Design the rim that lines the hatch opening in a 3 mm ASA deck. It must stiffen the cut edge, stop water that gets past the seal, and be the seat on which the hatch rests, so that a 7.5 mm seal bulb is always squeezed to 5.

Datum: x aft of amidships, y off the centreline, z above the ground. The opening's corners are (-279, ±100), (-192, ±187), (172, ±187), (235, ±122) and (285, ±89), with radii of 25, 30, 40, 40 and 30. The hatch's underside lies at z 494 across the bow, 447 falling to 443 along the sides, and 442 across the stern. Round the aft corners it dips to about 438 and rises to 455. These are heights at the opening's edge: at bow, sides and stern the underside climbs inboard from there by about 1 in 2.

Three latches press the hatch down with 90 N in all, of which the seal takes about 35. Forty boats a year, used in salt and sun.

The seat rises and falls by more than 50 mm round the opening, so a flat ring will not do. I cut one strip from 6 mm ASA sheet with its wavy top edge already in it, bend it hot round a form, and weld the ends at the bow. That is one joint in about 1.6 m, and the same plastic as the deck bonds well to it.

The strip is 36 deep throughout. Its top stands 5 mm proud of the deck, level with the hatch's underside, which fixes the seal's squeeze whatever the latches pull. The 55 N that the seal does not take rests on this edge. The proud rim is also a second barrier behind the seal.

The outside follows the opening with 0.1 mm for glue. The strip's top is level across its 6 mm, while the hatch climbs about 3 mm over that width, so the hatch bears on the outer top edge alone. Along some 0.9 m of bow, sides and stern, 55 N is only 0.06 N/mm, which that edge carries easily without a bevel.

The part in CadQuery (millimetres):

```python
"""Coaming. One strip, bent hot round a form and butted at the bow"""

import cadquery as cq

GLUE = 0.1
LEDGE_Z = 410
HATCH_PLAN = [(-299, 108, 25), (-200, 207, 30), (180, 207, 40), (248, 138, 40), (305, 100, 30)]  # x, y, corner radius less HATCH_RIM
HATCH_RIM = 20  # deck that lies under the hatch's edge


def hatch_outline(by):
    corners = [(cq.Vector(x, side * y), r) for side in (-1, 1) for x, y, r in HATCH_PLAN[::-side]]
    face = cq.Face.makeFromWires(cq.Wire.makePolygon([point for point, _ in corners], close=True))
    for point, radius in corners:
        corner = min(face.Vertices(), key=lambda v: (v.Center() - point).Length)
        face = face.fillet2D(radius + HATCH_RIM, [corner])
    return face.outerWire().offset2D(by)[0]


def hatch_prism(by):
    outline = hatch_outline(by).moved(cq.Location(cq.Vector(0, 0, LEDGE_Z - 20)))
    return cq.Workplane(obj=cq.Solid.extrudeLinear(outline, [], cq.Vector(0, 0, 140)))


COAMING_THICK = 6
COAMING_DEEP = 36
COAMING_IN = HATCH_RIM + GLUE + COAMING_THICK  # its inner face, from the hatch's edge
COAMING_TOP = [(0, 494.2), (70, 494.2), (88, 491.5), (103, 487), (118, 484.5), (140, 477), (162, 466.5), (200, 453.5), (220, 446.7), (525, 443), (545, 441.5),
               (575, 437.5), (598, 438.5), (640, 449.5), (672, 455), (704, 449), (728, 442.4), (810, 442.4)]


def coaming_line():
    """The middle of the coaming's starboard half in plan, from bow to stern."""
    starboard = cq.Solid.makeBox(800, 400, 2, cq.Vector(-400, 0, -1))
    half = cq.Face.makeFromWires(hatch_outline(COAMING_THICK / 2 - COAMING_IN)).intersect(starboard)
    return sorted((edge for edge in half.Edges() if edge.Center().y > 1), key=lambda edge: edge.Center().x)


def coaming_top(along):
    k = sum(spot <= along for spot, _ in COAMING_TOP)
    (a, low), (b, high) = COAMING_TOP[k - 1:k + 1]
    return low + (high - low) * (along - a) / (b - a)


sections, start = [], 0
for edge in coaming_line():
    length = edge.Length()
    sternward = (edge.positionAt(1) - edge.positionAt(0)).cross(edge.Center()).z > 0
    steps = 1 if edge.geomType() == "LINE" else 3
    knots = [(spot - start) / length for spot, _ in COAMING_TOP if start + 1 < spot < start + length - 1]
    for share in sorted([*knots, *(k / steps for k in range(bool(start), steps + 1))]):
        at = share if sternward else 1 - share
        middle = edge.positionAt(at) + cq.Vector(0, 0, coaming_top(start + share * length) - COAMING_DEEP / 2)
        heading = edge.tangentAt(at) * (1 if sternward else -1)
        plane = cq.Plane(origin=middle, xDir=cq.Vector(0, 0, 1), normal=heading)
        sections.append(cq.Workplane(plane).rect(COAMING_DEEP, 2 * COAMING_THICK).val())
    start += length

coaming = (
    cq.Workplane(obj=cq.Solid.makeLoft(sections, True))
    .intersect(hatch_prism(COAMING_THICK - COAMING_IN).cut(hatch_prism(-COAMING_IN)))
    .mirror("XZ", union=True)
)

result = coaming
```
